Design the base on which a buoy's aluminium mast stands. All positions count from the mast's axis, forward being -Y and right, as seen from in front, +X. The mast is a 114.3 × 3 mm pipe with four 8 mm gussets, forward, aft, left and right, that reach out to 194 mm. Vent pipes rise from below into its bore. The leads in it come out aft, 98 mm above the base, and go down outside to their sockets. Below is a stainless steel lid, parted from the base by a 1.5 mm acetal sheet, with eight M10 threads on a 340 mm circle, the first at 22.5 degrees. The bolts wear insulating sleeves of 13 mm.

With the mast standing, hands must reach what is on the lid: a valve at (81, -81), a rotary switch at (-81, -81), and a group of sockets on each aft diagonal. Measured along and across the diagonal, these are at (100, 0), (112, ±40) and, on the right only, (142, 0); each is 22 mm over its corners. An earth lead needs an M6 thread near the rim. Salt spray; twenty a year.

One flat disc does the job. It is laser-cut from 7.94 mm 5052 plate, which welds to the aluminium mast and resists salt. Its 400 mm diameter carries the gussets' full length and leaves 23 mm of metal outside the bolt holes. These are 13.3 mm, to pass the insulating sleeves.

The middle is open to the pipe's own bore of 108.3 mm, so the vent pipes meet no step. Valve and switch each get a round window of 50 mm. Each group of sockets shares one window. Both windows have the right-hand group's form, 16 mm larger all round than the sockets' centres, so there is 5 mm beside each socket's corners.

The round windows in front and the large ones aft also let the mast on one way only, although the bolts are evenly spaced. The outline and windows are chamfered by 0.5 mm for hands and paint. The M6 earth thread sits aft, near the rim.

CAD program (FreeCAD, mm):

```python
"""Mast foot."""

import FreeCAD as App
import Part
from FreeCAD import Vector
from math import cos, radians, sin

T8 = 7.94
EDGE_BREAK = 0.5
LEAST_WINDOW = 40
SOCKET_GROUP, SOCKET_ROOM = [(100, 0), (112, -40), (142, 0), (112, 40)], 16  # along and across each aft diagonal
SERVICE_XY = 81
SERVICE_WINDOW = 50
VENT_AT, SWITCH_AT = (SERVICE_XY, -SERVICE_XY), (-SERVICE_XY, -SERVICE_XY)
MAST_D = 114.3
MAST_WALL = 3
FOOT_R = 200
FOOT_BOLT_R = 170
FOOT_BOLTS = 8
FOOT_HOLE = 13.3
AFT_DIAGONALS = (45, 135)
EARTH_AT = (22, 186)


def polar(radius, count, start=0):
    """Points evenly spaced on a circle."""
    return [(radius * cos(radians(start + 360 * k / count)), radius * sin(radians(start + 360 * k / count))) for k in range(count)]


FOOT_HOLES = polar(FOOT_BOLT_R, FOOT_BOLTS, 22.5)


def rims(face, least):
    """A plate's outline, and its windows and holes from the least width on."""
    return [wire for wire in face.Wires if wire.BoundBox.XLength > least - 0.1]


def rim_edges(plate, least=LEAST_WINDOW):
    faces = sorted(plate.Faces, key=lambda face: face.CenterOfMass.z)
    return [edge for face in (faces[0], faces[-1]) for wire in rims(face, least) for edge in wire.Edges]


def disc(radius, at=(0, 0)):
    return Part.Face(Part.Wire(Part.makeCircle(radius, Vector(*at, 0))))


def foot_outline():
    """The mast's foot, with windows for the vent, the main switch and the two groups of plugs, which let it on one way only."""
    openings = [disc(MAST_D / 2 - MAST_WALL)]
    openings += [disc(FOOT_HOLE / 2, at) for at in FOOT_HOLES]
    openings += [disc(SERVICE_WINDOW / 2, at) for at in (VENT_AT, SWITCH_AT)]
    corners = [Vector(x, y, 0) for x, y in SOCKET_GROUP]
    window = Part.Face(Part.makePolygon(corners + corners[:1])).makeOffset2D(SOCKET_ROOM)
    openings += [window.rotated(Vector(0, 0, 0), Vector(0, 0, 1), turn) for turn in AFT_DIAGONALS]
    return disc(FOOT_R).cut(openings).Faces[0]


foot = foot_outline().extrude(Vector(0, 0, T8))
foot = foot.makeChamfer(EDGE_BREAK, rim_edges(foot))
foot = foot.cut(Part.makeCylinder(3, T8 + 2, Vector(*EARTH_AT, -1)))

result = foot
Part.show(result)
```
